A robot's rocking arm turns on a steel pin, 7.95 mm in diameter, and needs a plain bearing in each of its two walls. Each wall is 3 mm steel with a reamed 11.00 mm hole. Measured from the wall's inner face, a fixed steel ear stands 17.5 mm inward, and a retaining clip on the pin lies 4.3 mm outward. The bearing must also keep the arm centred between the two ears. It carries up to 200 N across the pin and 65 N along it, and swings a few degrees at a time over bumps, indoors, with dust and no regular greasing. Each robot has four, so the shop makes twenty a year.

Small dry swings at low load suit acetal, and twenty a year are quickly turned from bar.

The arm has to stay centred, so the flange runs inward as a long collar, 15 mm across and 17.2 mm long. It fills the gap to the ear but for 0.3 mm and takes the side load. Even if only the 3 mm of neck inside the wall carry the pin, 200 N over 8 x 3 mm is 8.3 N/mm², which acetal bears at such slow swings.

The neck is 11.08 mm for a press fit in the 11.00 hole, with a 0.5 mm chamfer to start it. Pressing closes the bore there, so it is turned to 8.1 mm to end near 8.02 in the neck, which leaves 0.07 mm on the pin. The neck stands 1 mm out of the wall and stops 0.3 mm short of the clip.

The part in build123d (millimetres):

```python
"""Bush."""

from build123d import *

SHEET_T = 3  # the arm's walls
GEAR_X = 172  # inner face of the arm's outer wall, from the robot's middle
ARM_OUT = GEAR_X + SHEET_T
ARM_IN = 46
ARM_W = ARM_OUT - ARM_IN
BRIDGE_W = 88
BUSH_D = 11.08
BUSH_L = 4
BUSH_FLANGE_D = 15
BUSH_FLANGE_T = (ARM_W - BRIDGE_W) / 2 - SHEET_T - 0.3  # it ends 0.3 short of the fixed ear
BUSH_BORE = 8.1  # closes to 8.02 in its seat


def turned(*profile):
    """Half section (radius, z) of a round piece, on the XZ plane."""
    with BuildSketch(Plane.XZ) as half:
        Polygon(*profile, align=None)
    return half.sketch


BUSH_PROFILE = [(BUSH_D / 2 - 0.5, BUSH_L), (BUSH_D / 2, BUSH_L - 0.5), (BUSH_D / 2, 0), (BUSH_FLANGE_D / 2, 0), (BUSH_FLANGE_D / 2, -BUSH_FLANGE_T)]

with BuildPart() as bush:
    revolve(turned(*BUSH_PROFILE, (BUSH_BORE / 2, -BUSH_FLANGE_T), (BUSH_BORE / 2, BUSH_L - 0.3), (BUSH_BORE / 2 + 0.3, BUSH_L)), Axis.Z)

result = bush.part
```
